This cover closes the front left side of a guided tug's middle bay, round a drive wheel. x runs from the tug's middle, y from the axle (+ rearward), z from the ground.

- Outer face at x = 252.5, from y = -280 to 95, then forward along a slant toward (165, -390). Top at z = 204, level with the battery door behind it.
- Floor underside at z = 25, with two headed studs at x = 235, y = -130 and -250: neck 8 mm, head 14 mm, 2.6 mm between floor and head.
- Bulkhead face at y = 95, with 6.6 mm holes at x = 234, z = 43 and 145, reached from the rear.
- Top cover's skirt at x = 216, from z = 179 up.
- Tyre: x 155 to 235, radius 90, centred at z = 90, moving 10 mm up and down.
- No fasteners visible outside; off within minutes.
- 60 a year.

Folding all four sides of a 2 mm S235 sheet stiffens it and hides the fixings behind its edges.

The bottom flange slips under the floor. Its two slots, 8.6 mm wide, open inward and then run 10 mm lengthwise. The panel is pushed over the studs 10 mm too far forward, then slid back, and the heads hold it. Its rear return now lies against the bulkhead. Two clinch nuts in the return take screws from behind, so nothing shows outside.

The tyre comes within a few millimetres of that return, which is cut back to x = 239 over the middle 76 mm of the wheel's height. Beside the wheel the bottom flange is cut back to x = 242, 7 mm from the tyre.

The top flange ends at x = 218, 2 mm from the skirt, and the slanted end is notched where the skirt passes. The panel is laser cut, folded and powder coated.

The part in FreeCAD (millimetres):

```python
"""Left panel. Its bottom flange is pushed over two studs and slid back; two screws then draw its return against the middle bulkhead."""

import math
import FreeCAD as App
import Part
from FreeCAD import Vector

THIN = 2
HALF_W = 252.5
BAY_Y = 280
WAIST_X, SLANT = 165, 110  # half width of a waist; length of each slant that leads to it
FLARE = SLANT / (HALF_W - WAIST_X)
GROUND = 25
SKIRT_Z = 179
PANEL_TOP = 204
SEAM_Y = 95
PANEL_X, WING_X, LIP_X, LIP_WHEEL_X = 218, 214, 226, 242  # edges of the top flange, the wings and the bottom flange
STUD_X = 235
STUD_Y = (-130, -250)
STUD_NECK = 8
STUD_PLAY = 0.6
PANEL_SLIDE = 10
RETURN_SCREWS = [(234, 43), (234, 145)]
RETURN_NOTCH = (239, 38)
WHEEL_D = 180
AXLE_Z = WHEEL_D / 2
CLINCH_HOLE = 6.4


def block(x0, x1, y0, y1, z0, z1):
    return Part.makeBox(x1 - x0, y1 - y0, z1 - z0, Vector(x0, y0, z0))


def outline(corners, z):
    corners = [Vector(p[0], p[1], z) for p in corners]
    return Part.Face(Part.makePolygon(corners + corners[:1]))


def rounded(corners, radii):
    """Face with straight sides; a corner with a radius is rounded."""
    arcs, ends = [], []
    for k, (p, radius) in enumerate(zip(corners, radii)):
        if not radius:
            arcs.append(None)
            ends.append((p, p))
            continue
        u = (corners[k - 1] - p).normalize()
        v = (corners[(k + 1) % len(corners)] - p).normalize()
        half = u.getAngle(v) / 2
        first = p + u * (radius / math.tan(half))
        last = p + v * (radius / math.tan(half))
        middle = p + (u + v).normalize() * (radius / math.sin(half) - radius)
        arcs.append(Part.Arc(first, middle, last).toShape())
        ends.append((first, last))
    edges = []
    for k, arc in enumerate(arcs):
        if arc:
            edges.append(arc)
        edges.append(Part.LineSegment(ends[k][1], ends[(k + 1) % len(ends)][0]).toShape())
    return Part.Face(Part.Wire(edges))


def beside(points, distance):
    """The line that runs at a distance to the left of points."""
    points = [Vector(*p) for p in points]
    ways = [(b - a).normalize() for a, b in zip(points, points[1:])]
    lefts = [Vector(-w.y, w.x, 0) for w in ways]
    mitres = [lefts[0], *((a + b) * (1 / (1 + a.dot(b))) for a, b in zip(lefts, lefts[1:])), lefts[-1]]
    return [p + m * distance for p, m in zip(points, mitres)]


def folded(points, thick):
    """Section of a sheet that is folded at the corners of points and lies to their left; the inner radii are one thickness."""
    points = [Vector(*p) for p in points]
    back = beside(points, thick)
    radii, back_radii = [0], [0]
    for a, b, c in zip(points, points[1:], points[2:]):
        inner, outer = (back_radii, radii) if (b - a).cross(c - b).z > 0 else (radii, back_radii)
        inner.append(thick)
        outer.append(2 * thick)
    radii.append(0)
    back_radii.append(0)
    return rounded([*points, *back[::-1]], [*radii, *back_radii[::-1]])


def bay_slant(x):
    return x, BAY_Y + (HALF_W - x) * FLARE


CROSSWISE = App.Placement(Vector(0, 0, 0), App.Rotation(Vector(1, 0, 0), 90))  # sketches in x and z; a plate is extruded back from it, toward +y


def wing(face_x, end, top, z):
    """Outline of the flat of a panel's slanted end, from the end of its bend to its tip."""
    bend = 2 * THIN * math.tan(math.atan(1 / FLARE) / 2) / math.hypot(1, FLARE)
    line = [(x, end * y) for x, y in (bay_slant(face_x - bend), bay_slant(top))][::end]
    return outline([*line, *beside(line, THIN)[::-1]], z)


def side_panel(face_x, line, section, winged, low, high):
    """A panel that is folded upright along line and lengthwise along section; the ends in winged are slanted."""
    bend = 2 * THIN
    wing_y = bay_slant(face_x)[1] - bend * math.tan(math.atan(1 / FLARE) / 2)
    start = -wing_y if -1 in winged else line[0][1]
    end = wing_y if 1 in winged else line[-1][1] - bend

    bottom = GROUND - THIN + bend
    upright = folded(line, THIN).translated(Vector(0, 0, bottom)).extrude(Vector(0, 0, high - bend - bottom))
    lengthwise = folded(section, THIN).transformed(CROSSWISE.toMatrix())
    lengthwise = lengthwise.translated(Vector(0, start, 0)).extrude(Vector(0, end - start, 0))

    pieces, notches = [lengthwise], []
    for way in winged:
        pieces.append(wing(face_x, way, WING_X, low).extrude(Vector(0, 0, high - low - THIN - 0.2)))
        # the top flange reaches over the wing, which is notched for the cover's skirt
        flange = [(PANEL_X, wing_y), (face_x - bend, wing_y), bay_slant(face_x - bend), bay_slant(PANEL_X)]
        pieces.append(outline([(x, way * y) for x, y in flange], high - THIN).extrude(Vector(0, 0, THIN)))
        tip = [(x, way * y) for x, y in (bay_slant(PANEL_X + 2), bay_slant(WING_X - 1))][::way]
        notch = outline([*beside(tip, -1), *beside(tip, THIN + 1)[::-1]], SKIRT_Z - 2)
        notches.append(notch.extrude(Vector(0, 0, high - THIN - SKIRT_Z + 2)))

    panel = upright.multiFuse(pieces).removeSplitter()
    for notch in notches:
        panel = panel.cut(notch)
    return panel


def stud_slot(y, wide):
    """Slot along a stud's slide, open to the edge of the flange where the stud enters."""
    r = wide / 2
    far = y + PANEL_SLIDE
    z = GROUND - THIN
    a = Vector(STUD_X + r, far, z)
    b = Vector(STUD_X, far + r, z)
    c = Vector(LIP_X, far + r, z)
    d = Vector(LIP_X, far - r, z)
    e = Vector(STUD_X - r, far - r, z)
    f = Vector(STUD_X - r, y, z)
    g = Vector(STUD_X + r, y, z)
    diagonal = r * math.sqrt(0.5)
    edges = [
        Part.Arc(a, Vector(STUD_X + diagonal, far + diagonal, z), b).toShape(),
        Part.LineSegment(b, c).toShape(),
        Part.LineSegment(c, d).toShape(),
        Part.LineSegment(d, e).toShape(),
        Part.LineSegment(e, f).toShape(),
        Part.Arc(f, Vector(STUD_X, y - r, z), g).toShape(),
        Part.LineSegment(g, a).toShape(),
    ]
    return Part.Face(Part.Wire(edges)).extrude(Vector(0, 0, THIN))


def clear_wheel():
    return block(LIP_X, LIP_WHEEL_X, -WHEEL_D / 2, WHEEL_D / 2 + 2, 0, GROUND + 1)


line = [(WING_X, -bay_slant(WING_X)[1]), (HALF_W, -BAY_Y), (HALF_W, SEAM_Y), (LIP_X, SEAM_Y)]
section = [(LIP_X, GROUND - THIN), (HALF_W, GROUND - THIN), (HALF_W, PANEL_TOP), (PANEL_X, PANEL_TOP)]
panel = side_panel(HALF_W, line, section, [-1], GROUND - THIN, PANEL_TOP)
panel = panel.fuse(block(PANEL_X, HALF_W - 2 * THIN, SEAM_Y - 3 * THIN, SEAM_Y, PANEL_TOP - THIN, PANEL_TOP)).removeSplitter()
panel = panel.cut(clear_wheel())
panel = panel.cut(block(LIP_X, RETURN_NOTCH[0], SEAM_Y - THIN, SEAM_Y, AXLE_Z - RETURN_NOTCH[1], AXLE_Z + RETURN_NOTCH[1]))
wide = STUD_NECK + STUD_PLAY
for y in STUD_Y:
    panel = panel.cut(stud_slot(y, wide))
for x, z in RETURN_SCREWS:
    panel = panel.cut(Part.makeCylinder(CLINCH_HOLE / 2, THIN, Vector(x, SEAM_Y, z), Vector(0, -1, 0)))

result = panel.removeSplitter()
Part.show(result)
```
